At a robot's wrist a drive that rolls the hand must itself pitch up and down between two forearm tines; 200 carriers for it are needed a year, one shape for both arms. From the centre of the pitch axis (x across, y back), the drive is 44 mm across, runs fore and aft with its mounting face at y = -19 and its tail at y = 26, and has a 31 mm pilot and four M2.5 threads on 38 mm; the hand turns ±50° in front of it, from y = -23.5 on, and also under it, where the hand's base, 24 mm wide, lies 27 mm below the roll axis; the tines hold 6 mm plain bearings on the pitch axis, whose collars begin at x = ±27.4. A push rod works at y = 17 on an M5 shoulder screw, on the outer side of each arm, and turns the carrier with up to 15 N m over ±50°, which takes 882 N at the middle and 1.37 kN at the ends.

The drive leaves 5.4 mm on each side before the bearing collars. That sets the form: a 4 mm front plate with a ring that holds the drive by its face, and two cheeks running back along its sides. They are 5 mm thick, with 0.3 mm of air to the drive and 0.1 mm to the collars. In front they are 18 mm high, and at full roll the hand's base clears their corners by 0.3 mm.

I mill it in one piece from 7075-T6, so that both pivot holes are bored in line. The 6 mm pivot pins are pressed into the cheeks.

The rod bends its cheek with 15 N m. At the pin hole the cheek is about 15 mm high, and I get some 85 MPa there. At the ends of travel the rod also pulls lengthwise with 1.05 kN, 5 mm outside the cheek's middle. That adds 24 MPa of tension and some 140 MPa of sideways bending, so I get about 250 MPa, half of what 7075-T6 yields at. Behind that it tapers to an eye of 6 mm radius. Both cheeks have the M5 thread, although each arm uses only one, so left and right share the part.

The model, in build123d:

```python
"""Wrist yoke."""

import math
from collections import namedtuple
from build123d import *

X = Vector(1, 0, 0)
Y = Vector(0, 1, 0)
Z = Vector(0, 0, 1)
HERE = Location()
UP = (Align.CENTER, Align.CENTER, Align.MIN)
CUT = Mode.SUBTRACT
Thread = namedtuple("Thread", "pitch head key clear sink")
THREADS = {1.6: Thread(0.35, 3, 1.5, 1.8, 3.5), 2: Thread(0.4, 3.8, 1.5, 2.4, 4.5), 2.5: Thread(0.45, 4.5, 2, 2.9, 5), 3: Thread(0.5, 5.5, 2.5, 3.4, 6), 4: Thread(0.7, 7, 3, 4.5, 7.5),
           5: Thread(0.8, 8.5, 4, 5.5, 9), 6: Thread(1, 10, 5, 6.6, 10.5), 2.9: Thread(1.1, 5.5, 2, 3.4, 6.5)}  # the last is the ST2.9 screw for plastics
Bolts = namedtuple("Bolts", "d length grip places")


def facing(origin, out):
    """A place whose z points along out, and whose y points up (or back, if out is upright)."""
    out = Vector(out)
    return Plane(origin, (Y if abs(out.Z) > 0.9 else Z).cross(out), out).location


def polar(radius, angle):
    return radius * math.cos(math.radians(angle)), radius * math.sin(math.radians(angle))


def bolt_circle(d, length, grip, count, pcd, z, start):
    return Bolts(d, length, grip, [Pos(*polar(pcd / 2, start + k * 360 / count), z) for k in range(count)])


def moved(place, screws):
    return screws._replace(places=[place * p for p in screws.places])


def outline(corners):
    """The face inside a belt round circles (u, v, radius), taken counter-clockwise; a negative radius rounds an inside corner."""
    spans = []
    for (u0, v0, r0), (u1, v1, r1) in zip(corners, corners[1:] + corners[:1]):
        normal = math.degrees(math.atan2(v1 - v0, u1 - u0) - math.acos((r0 - r1) / math.hypot(u1 - u0, v1 - v0)))
        spans.append((Vector(u0, v0) + polar(r0, normal), Vector(u1, v1) + polar(r1, normal), normal))
    edges = []
    for (u, v, r), (_, arrive, before), (leave, end, after) in zip(corners, spans[-1:] + spans[:-1], spans):
        sweep = (after - before) % 360 if r > 0 else -((before - after) % 360)
        if (leave - arrive).length > 1e-4:
            edges.append(Edge.make_three_point_arc(arrive, Vector(u, v) + polar(r, before + sweep / 2), leave))
        edges.append(Edge.make_line(leave, end))
    return Face(Wire(edges))


def paired(half):
    """A symmetric outline from its right half, listed upward; the first and the last corner may lie on the middle."""
    return half + [(-u, v, r) for k, (u, v, r) in reversed(list(enumerate(half))) if u or 0 < k < len(half) - 1]


def prism(axis, start, end, corners, place=HERE):
    """The outline drawn across an axis (in y, z across x; x, z across y; x, y across z), from start to end along it."""
    plane = {"x": Plane.YZ.offset(min(start, end)), "y": Plane.XZ.offset(-max(start, end)), "z": Plane.XY.offset(min(start, end))}[axis]
    face = outline(corners) if len(corners) > 1 else Face(Wire.make_circle(corners[0][2])).moved(Pos(*corners[0][:2]))
    return Solid.extrude(plane * face, plane.z_dir * abs(end - start)).moved(place)


def slab(axis, start, end, corners, mode=Mode.ADD, place=HERE):
    add(prism(axis, start, end, corners, place), mode=mode)


def rounds(places, d, start, end, mode=CUT):
    """Holes, or bosses, along the z of each place."""
    with Locations(*[p * Pos(0, 0, min(start, end)) for p in places]):
        Cylinder(d / 2, abs(end - start), align=UP, mode=mode)


def clearance(screws, sink=8):
    """Through holes, counterbored as far as sink over the heads' seats."""
    thread = THREADS[screws.d]
    rounds(screws.places, thread.clear, 0, screws.grip)
    if sink:
        rounds(screws.places, thread.sink, screws.grip, screws.grip + sink)


def tight(d):
    """The hole that grips a pin."""
    return d - (0.02 if d <= 6 else 0.03 if d <= 10 else 0.04)


Motor = namedtuple("Motor", "od stack length gap_d gap bore rim slots poles torque peak rpm grams")  # peak: within the servo board's current
Bearing = namedtuple("Bearing", "bore od width grams")
Reducer = namedtuple("Reducer", "lobes length bore eccentric grams")  # cycloidal: the discs roll in a ring of one pin more than they have lobes, and turn back by a lobe a turn
Board = namedtuple("Board", "name amps d thickness hole scale poles track window window_d plug phases pitch wire slot")  # pitch, wire, slot: of the motor's leads
MINI_BOARD = Board("Mini servo board", 5, 41, 1.2, 6.5, 23.5, 14, (24.5, 29.5), 13, 7, 4.8, 16, 3.5, 1.6, 2.1)  # motor leads of 0.75 mm2
FLANGE_SEAT = 2  # how far the output flange enters its bearing
CLAMP = 0.5  # gap under the bearing cap and the output flange, so that their screws press on rings of any width within tolerance
ENCODER_RING = 1.2
SCALE_CHIP, SCALE_GAP = 0.9, 0.4  # height of the chip that reads the output's ring, and the air over it
Wave = namedtuple("Wave", "od bore sheet height free newtons")  # height: as fitted
WAVE_26, WAVE_21 = Wave(25.6, 21.4, 0.3, 1.4, 3.18, 40), Wave(20.6, 17, 0.2, 1, 2.4, 20)
BEARING_6701 = Bearing(12, 18, 4, (2, 1))
BEARING_6801 = Bearing(12, 21, 5, (4, 2))
BEARING_6803 = Bearing(17, 26, 5, (5, 3))


class Actuator:
    def __init__(self, name, od, length, motor, reducer, bearing, nose_bearing, board, tube, room, flange, seal, pilot, plate, mount, output, dowels, spigot, keys, cover):
        self.name, self.od, self.length, self.motor, self.reducer, self.ratio = name, od, length, motor, reducer, reducer.lobes
        self.sealed = board is not MINI_BOARD  # drives with the mini board have no seal, and are packed with stiff grease
        self.bearing, self.nose_bearing, self.rotor_bearing = bearing, nose_bearing, BEARING_6803 if self.sealed else BEARING_6801
        self.board, self.room, self.flange, self.pilot, self.plate, self.spigot = board, room, flange, pilot, plate, spigot
        (self.lip_bore, self.seal_width), (self.tube, self.tube_bore), self.wave = seal, tube, WAVE_26 if self.sealed else WAVE_21
        self.core = name if self.sealed else "Mini"  # whose motor, gears, shaft and rear end it has
        self.body = od if self.sealed else motor.od + 6  # behind the output bearing
        self.lip, self.cap = (2, 3) if self.sealed else (1.5, 2.3)  # thickness of the bearing cap over the bearing, and beside it
        self.ring = od / 2 + (1.5 if self.sealed else 0.5)  # radius of the ring that a link holds it by
        self.top = plate + (1 if self.sealed else 0.5)
        self.gear_d = motor.od - 2
        # levels along the axis
        self.z_hub = -self.lip - FLANGE_SEAT - CLAMP
        self.z_gears = -self.lip - bearing.width
        self.z_web = self.z_gears - reducer.length / 4  # behind the web that backs the output bearing
        self.z_motor = self.z_gears - reducer.length
        self.z_nose = self.z_motor + 0.8 - nose_bearing.width  # behind the rotor's front bearing
        self.overhang = (motor.length - motor.stack) / 2
        self.z_stack = self.z_motor - 0.5 - self.overhang
        self.z_shield = self.z_motor - 1.5 - motor.length
        self.z_back = self.z_shield - (2 if self.sealed else 3)  # the housing ends here
        self.z_lip = self.z_shield - (1 if self.sealed else 3)  # the wave washer seats here
        self.z_tail = self.z_lip + self.wave.height  # behind the rotor's rear bearing
        self.z_board = self.z_lip - 5.2
        self.z_scale = self.z_board + SCALE_CHIP + SCALE_GAP
        self.z_end = self.z_scale + ENCODER_RING + 0.3  # of the rotor's shaft
        self.z_cover = self.z_board - board.thickness
        self.z_rim = self.z_cover - 1.2  # the rear cover seats here, on the end shield
        self.port = facing((0, -od / 2, self.z_board + 2.1), -Y)
        d, size, grip, count, pcd = mount
        self.mount = bolt_circle(d, size, grip, count, pcd, 0, 90 if count == 10 else 180 / count if count % 4 == 0 else 0)
        if count == 10:
            del self.mount.places[0]  # on the size with ten screws, a neighbouring part stands here
        d, size, grip, count, pcd = output
        self.output = bolt_circle(d, size, grip, count, pcd, self.top, 180 / count if count % 4 == 0 else 0)
        d, size, count = dowels
        self.dowels = bolt_circle(d, size, d, count, pcd, self.top, 90)  # they carry the torque from the carrier through the flange into the link
        d, size, count = keys  # pins through the housing's wall, which carry the ring gear's torque
        self.keys = Bolts(d, size, size, [Rot(0, 0, k * 360 / count) * facing((reducer.bore / 2 + 0.7, 0, (self.z_web + self.z_motor) / 2), X) for k in range(count)])
        d, size = cover  # through rear cover and end shield
        self.cover = Bolts(d, size, round(self.z_back + length - d, 1), [facing((*polar((self.body + motor.od) / 4, 45 + 90 * k), self.z_back), -Z) for k in range(4)])
        self.lead_from = max(board.phases, motor.gap_d / 2 + 1.8)  # the motor's leads run straight from the winding to the board,
        self.lead_at = round(self.lead_from + (board.phases - self.lead_from) * 2 / (self.z_shield + 1 - self.z_board), 1)  # and pass the end shield here


MINI = Actuator("Mini", 44, 45, Motor(38, 8, 15.2, 24.5, 0.4, 17, 1.5, 12, 14, 0.1, 0.28, 8000, (55, 20)), Reducer(63, 8, 31, 15, (22, 30, 2)), Bearing(20, 31, 5, (9, 6)), BEARING_6701, MINI_BOARD, (8, 6.5), room=2.2,
                flange=23.5, seal=(28.5, 0), pilot=31, plate=4, mount=(2.5, 8, 1.5, 4, 38), output=(2.5, 14, 1.5, 4, 15), dowels=(2.5, 14, 2), spigot=9, keys=(2, 5, 2), cover=(1.6, 12))


def holder(a, place, thickness=0):
    """In a link: the pilot bore and screw holes by which it holds an actuator's housing."""
    rounds([place], a.pilot, 0, thickness or a.plate)
    clearance(moved(place, a.mount), (thickness or a.plate) - a.mount.grip)


WRIST_LEVER, WRIST_PIN = 17, 6
YOKE_IN, YOKE_OUT = 22.3, 27.3
WRIST_ROLL_Y = -19
WRIST_ROLL = facing((0, WRIST_ROLL_Y, 0), -Y)


def wrist_pin(place, thickness):
    rounds([place], 5, 0, -thickness)  # M5


cheek = 9
with BuildPart() as yoke:
    slab("y", WRIST_ROLL_Y - MINI.plate, WRIST_ROLL_Y, paired([(0, 0, MINI.ring), (YOKE_OUT, -cheek, 0), (YOKE_OUT, cheek, 0), (0, 0, MINI.ring)]))
    for side in (1, -1):
        slab("x", side * YOKE_IN, side * YOKE_OUT, [(WRIST_LEVER, 0, 6), (WRIST_ROLL_Y, cheek, 0), (WRIST_ROLL_Y, -cheek, 0)])
        slab("x", side * YOKE_IN, side * YOKE_OUT, [(0, 0, tight(WRIST_PIN) / 2)], CUT)
        wrist_pin(facing((side * YOKE_OUT, WRIST_LEVER, 0), X * side), YOKE_OUT - YOKE_IN)
    holder(MINI, WRIST_ROLL)

result = yoke.part
```
